Between a motor shaft and its encoder's spindle we need a small link that passes on the angle exactly, yet forgives misalignment.

The two ends face each other, 16 mm across and 2.6 apart. Each has a slot straight across its face, 3 wide and 2.5 deep, the one at right angles to the other. The axes can lie about 0.1 mm apart, and the gap changes by about 0.1 mm as the motor warms.

The encoder reads 18 bits a turn, so lost motion isn't acceptable in either direction. The torque is the friction of two small bearings and, when the motor speeds up at its peak torque, about 14 N mm for the inertia of the encoder's spindle, hub and disc. Speed is up to 3,000 rpm, temperature up to 100 °C. The encoder is pushed on blind from behind. 10,000 a year.

A cross slide suits two crossed slots: a round web with a tongue on each face, each free to slide along its slot. A plain tongue needs play to slide, and play is lost motion. So each tongue has a spring finger at both ends that stands 0.2 mm past the slot's flank and presses the tongue against the other one, with an estimated 4 N. The two together hold it there up to about 8 N × 7.5 mm = 60 N mm, four times the torque.

The fingers must keep that force at 100 °C for years, which decides for PPSU. They are 1.1 mm thick, moulded with the rest and freed by 0.7 mm slits. The web is cut away beside them so that they can move.

Plain PPSU running dry would not last, though. With the axes 0.1 mm apart each tongue slides 0.4 mm a turn, or 72 m an hour at 3,000 rpm. It loses roughly 0.00003 mm³ per newton and metre on steel, so the fingers' 0.2 mm would be worn away within days. So the slider is moulded in PPSU with 15% PTFE, which loses about a thirtieth of that, and both slots get a thin coat of PFPE grease at assembly, which should cut the rest tenfold, to 0.0000001 mm³. This grade is about a tenth softer, which the estimate of 4 N includes.

The motor's bearings are laid out for 600 million turns, or 20,000 h at a feed axis's mean 500 rpm. In that time each tongue slides 240 km, and a finger loses 4 N × 240,000 m × 0.0000001 = 0.1 mm³, which is about 0.1 mm off its rounded pad. What is left of the spring still holds about 30 N mm, twice the torque. At a steady 3,000 rpm it would come to that after 3,300 h. The grease's share is an estimate, so an endurance run has to confirm it.

The web is 1.4 mm thick and leaves 0.6 mm to each end face. The tongues are 2.7 mm long, so they enter by 2.1 mm and stop 0.4 mm short of the slot's floor. That takes up the change in the gap. Sloped tips lead the tongues in when the encoder is pushed on.

The model, in FreeCAD:

```python
"""Coupling slider, moulded in PPSU with 15% PTFE. It runs in greased slots."""

import math
import FreeCAD as App
import Part
from FreeCAD import Vector

PLAY = 0.04  # of a tongue in its slot, on the width
COUPLING_D = 16
SLOT_W = 3
SLIDER_WEB = 1.4
TONGUE = 2.7
FINGER_T, FINGER_ROOT, FINGER_SLIT, FINGER_PAD_AT, FINGER_BITE = 1.1, 2.3, 0.7, 7.2, 0.2  # each finger presses with 4 N
TONGUE_LEAD = 0.6


def make_plan(inset, z):
    """Outline of a tongue with its two fingers, moved into the material by inset."""
    flank, pad_r = SLOT_W / 2, 0.55
    slit = flank - FINGER_T - FINGER_SLIT / 2
    half_w = (SLOT_W - PLAY) / 2 - inset
    slit_r = FINGER_SLIT / 2 + inset
    slit_x = FINGER_ROOT + FINGER_SLIT / 2
    pad_y = flank + FINGER_BITE - pad_r
    pad_top = pad_y + pad_r - inset
    pad_half = math.sqrt((pad_r - inset) ** 2 - (half_w - pad_y) ** 2)

    def rim(y):
        return Vector(math.sqrt((COUPLING_D / 2 - inset) ** 2 - y ** 2), y, z)

    low, high = slit - slit_r, slit + slit_r
    # two points make a line, three an arc
    right = [
        (rim(-half_w), rim((low - half_w) / 2), rim(low)),
        (rim(low), Vector(slit_x, low, z)),
        (Vector(slit_x, low, z), Vector(slit_x - slit_r, slit, z), Vector(slit_x, high, z)),
        (Vector(slit_x, high, z), rim(high)),
        (rim(high), rim((high + half_w) / 2), rim(half_w)),
        (rim(half_w), Vector(FINGER_PAD_AT + pad_half, half_w, z)),
        (Vector(FINGER_PAD_AT + pad_half, half_w, z), Vector(FINGER_PAD_AT, pad_top, z),
         Vector(FINGER_PAD_AT - pad_half, half_w, z)),
    ]
    left = [tuple(Vector(-p.x, p.y, p.z) for p in reversed(points)) for points in reversed(right)]
    outline = right + [(right[-1][-1], left[0][0])] + left + [(left[-1][-1], right[0][0])]
    return Part.Wire([
        (Part.Arc(*points) if len(points) == 3 else Part.LineSegment(*points)).toShape()
        for points in outline
    ])


def make_slider():
    """Cross slide of the coupling: one tongue for the shaft, one square to it for the encoder.
    A spring finger at each end of a tongue holds it against one flank of its slot, so that there is no backlash."""
    flank, foot, tip = SLOT_W / 2, SLIDER_WEB / 2, SLIDER_WEB / 2 + TONGUE
    slit, ends = flank - FINGER_T - FINGER_SLIT / 2, [side * (FINGER_ROOT + COUPLING_D / 2) for side in (-1, 1)]

    plan = make_plan(0, -foot)
    tongue = Part.Face(plan).extrude(Vector(0, 0, SLIDER_WEB))
    tip_plan = make_plan(TONGUE * math.tan(math.radians(0.6)), -tip)
    tongue = tongue.fuse(Part.makeLoft([plan, tip_plan], True, True)).removeSplitter()

    # lead-in
    points = [(flank + 0.3, foot), (-flank - 0.3, foot), (-flank - 0.3, TONGUE_LEAD - tip),
              (0.3 - flank, -tip), (flank - 0.3, -tip), (flank + 0.3, TONGUE_LEAD - tip)]
    points.append(points[0])
    lead = Part.Face(Part.makePolygon([Vector(-COUPLING_D, y, z) for y, z in points]))
    tongue = tongue.common(lead.extrude(Vector(2 * COUPLING_D, 0, 0)))

    def other_side(shape):
        # swaps x and y, and turns z over
        return shape.rotated(Vector(0, 0, 0), Vector(1, 1, 0), 180)

    web = Part.makeCylinder(COUPLING_D / 2, SLIDER_WEB, Vector(0, 0, -foot))
    # the web leaves the fingers free
    for x in ends:
        room = Part.makeBox(COUPLING_D, FINGER_T + 2 * FINGER_SLIT + FINGER_BITE, 2 * SLIDER_WEB,
                            Vector(x - COUPLING_D / 2, slit - FINGER_SLIT / 2, -SLIDER_WEB))
        room = room.makeFillet(FINGER_SLIT / 2, [e for e in room.Edges if e.BoundBox.ZLength > SLIDER_WEB])
        web = web.cut(room).cut(other_side(room))
    web = web.cut(Part.makeBox(COUPLING_D, COUPLING_D, 2 * SLIDER_WEB, Vector(1, 1, -SLIDER_WEB)))

    return web.fuse([tongue, other_side(tongue)]).removeSplitter()


result = make_slider()
Part.show(result)
```
